Two of these hold a motor controller's aluminium case on top of each 35 mm arm tube of a spraying drone. The case is as wide as the tube and has an M3 thread in each side, which must end up 22 mm above the tube's axis; foam pads between case and tube, 3 mm thick when free, are then squeezed to 2 mm. Room is tight only along the arm, where the motor mount begins 11.5 mm from the strap's middle; the joint sees constant vibration, pesticide and daily rinsing, must open for repairs, and takes 3,600 straps a year.

The foam has to stay squeezed, so the strap must not stretch or creep. Stainless steel 304, 0.8 mm thick, does that, resists the pesticide and stays thin under the tube.

The strap is laser cut as a flat strip with its holes and then rolled to a U. Its inside follows the tube's 17.5 mm radius underneath and runs straight up both sides, so it slides on from below without being sprung open.

The 3.4 mm holes lie 22 mm above the axis. With the strap bearing on the tube's underside, they fix the height of the case and so the squeeze of the foam, whoever tightens the screws. The sides end at 27 mm, which leaves 3.3 mm of metal beyond each hole. A width of 9 mm leaves 2.8 mm beside the hole and keeps the strap 7 mm from the motor mount.

The model, in CadQuery:

```python
"""Case strap."""

import cadquery as cq

TUBE_D = 35
CLEAR = {2.5: 2.9, 3: 3.4, 4: 4.5, 5: 5.5, 6: 6.6}
STRAP_W, STRAP_T, STRAP_HOLE_Z, STRAP_TOP = 9, 0.8, 22, 27

inner = TUBE_D / 2
outer = inner + STRAP_T

strap = (
    cq.Workplane("YZ")
    .moveTo(-outer, STRAP_TOP)
    .lineTo(-outer, 0)
    .threePointArc((0, -outer), (outer, 0))
    .lineTo(outer, STRAP_TOP)
    .lineTo(inner, STRAP_TOP)
    .lineTo(inner, 0)
    .threePointArc((0, -inner), (-inner, 0))
    .lineTo(-inner, STRAP_TOP)
    .close()
    .extrude(STRAP_W / 2, both=True)
)

screw_hole = (
    cq.Workplane("XZ")
    .center(0, STRAP_HOLE_Z)
    .circle(CLEAR[3] / 2)
    .extrude(TUBE_D, both=True)
)

result = strap.cut(screw_hole)
```
